- Sets the distance between a cabinet's side panel and the flat frame behind it that carries the door's gasket.
- Datum: lower hinge-side corner of the door opening; x away from the hinges, z up.
- Opening: 567 wide, 913 high, its upper far corner cut at 45° from (317, 913) to (567, 663).
- From x = 0 to 49 a hinge channel takes up the room.
- Gasket frame: overlaps the panel by 14 mm round the other edges, and stays fixed to it.
- Gasket: soft foam, 4.1 mm high when free, to be squeezed by about a quarter. The closed door's inner face is flush with the panel's.
- Two locks on the far side pull the frame toward the panel, with some 250 N in all.
- 200 a year.

Only thickness matters for the seal. The gasket sits on the frame, so the space left for it equals this part: 3 mm, which squeezes 4.1 mm of foam by 1.1 mm, or 27%. Sheet steel holds that thickness closely without machining, and the frame cannot be pulled in further, however hard the locks are turned.

The shape is a strip 14 mm wide, as much as the frame overlaps the panel. It follows the bottom, the far side, the slope and the top. It starts at x = 49 and stays open toward the hinges, where the channel closes the side instead.

DC01 welds to the sheets on both faces. Laser cutting it in one piece keeps the four edges in line, which separate strips would not.

The part in build123d (millimetres):

```python
"""Door spacer."""

import functools
from math import sqrt
from build123d import *

TOP_Z = 1175
DESK_X = 555
OPENING = (227, 794, 232, 1145)
DOOR_RIM = 21
GASKET_GAP = 3
POCKET = (276, -124)


def outline(points, plane=Plane.XY):
    area = sum(a[0] * b[1] - b[0] * a[1] for a, b in zip(points, points[1:] + points[:1]))
    with BuildSketch(plane) as sketch:
        Polygon(*(points if area > 0 else points[::-1]), align=None)
    return sketch.sketch


SLOPE = DESK_X + TOP_Z  # x + height on the cabinet's sloping face, parallel to the opening's cut corner


def door_outline(grow, rear=None, front=None):
    """The opening, grown all round; rear and front set its upright edges instead."""
    x0, x1, z0, z1 = (v + s * grow for v, s in zip(OPENING, (-1, 1, -1, 1)))
    x0, x1 = rear or x0, front or x1
    slope = SLOPE - (DOOR_RIM + 8 - grow) * sqrt(2)
    return [(x0, z0), (x1, z0), (x1, slope - x1), (slope - z1, z1), (x0, z1)]


STOP_LAP = 14  # the gasket frame reaches so far behind the side panel, and so far into the opening


@functools.cache
def make_door_spacer():
    """Behind four edges of the opening; it sets the gasket frame back, and so limits the gasket's squeeze.
    The brief's datum lies at x = 227, y = 232 here; y is the brief's z, and z runs from the frame to the panel."""
    with BuildPart() as spacer:
        extrude(outline(door_outline(STOP_LAP, POCKET[0]) + door_outline(0, POCKET[0])[::-1]), GASKET_GAP)
    return spacer.part


result = make_door_spacer()
```
